Each robot has six spray nozzles that staff aim by hand, and each needs a hollow joint piece that feeds its misting tip, so 1,200 a year. All sizes run from the joint's centre: a union nut and an O-ring hold a ball of 16 mm between them, the ring touching it 48° off the supply axis, and the nut's front rim, 13.8 mm across and 4.95 mm ahead, must stop the piece at 30° of tilt to any side. The tip screws in with an M5 thread 5 mm long and has a collar 9 mm across, which must stay clear of the nut, 22 mm across; disinfectant flows through at 6 bar and up to 0.04 l/min, without leaking at any angle.

Sealing and aiming both depend on a smooth, true sphere that disinfectant does not pit. I turn it from 316 bar in collets, complete with its stem, and passivate it.

The stem is 7 mm thick. At 30° its side just meets the nut's rim: 6.9 × cos 30° − 4.95 × sin 30° = 3.5 mm, the stem's radius. So the stop needs no extra feature, and 1 mm of wall remains round the M5 thread.

It ends 17 mm from the centre. The tip's collar then stays in front of the nut at full tilt, and there is room for 7 mm of thread.

The bore is 3.3 mm. At 30° its inlet edge lies 30° + 12° = 42° off the supply axis, still inside the O-ring's contact at 48°. A 5 mm bore would reach the ring and could leak. For 0.04 l/min, 3.3 mm is ample.

The part in FreeCAD (millimetres):

```python
"""Nozzle ball."""

import FreeCAD as App
import Part
from FreeCAD import Vector

BALL_R, BALL_BORE, STEM_R, STEM_END, STEM_TAP, STEM_DRILL = 8, 3.3, 3.5, 17, 7, 10


def tap_hole(d, depth, pitch, beyond=2.5):
    """A tapped blind hole below z = 0: the thread at its major diameter, the tap drill beyond it."""
    core = (d - pitch) / 2
    thread = Part.makeCylinder(d / 2, depth, Vector(0, 0, -depth))
    drill = Part.makeCylinder(core, depth + beyond, Vector(0, 0, -depth - beyond))
    return thread.fuse(drill).removeSplitter()


ball = Part.makeSphere(BALL_R)
ball = ball.fuse(Part.makeCylinder(STEM_R, STEM_END))
ball = ball.cut(Part.makeCylinder(BALL_BORE / 2, 3 * STEM_END, Vector(0, 0, -1.5 * STEM_END)))
ball = ball.cut(tap_hole(5, STEM_TAP, 0.8, STEM_DRILL - STEM_TAP).translated(Vector(0, 0, STEM_END)))

result = ball.removeSplitter()
Part.show(result)
```
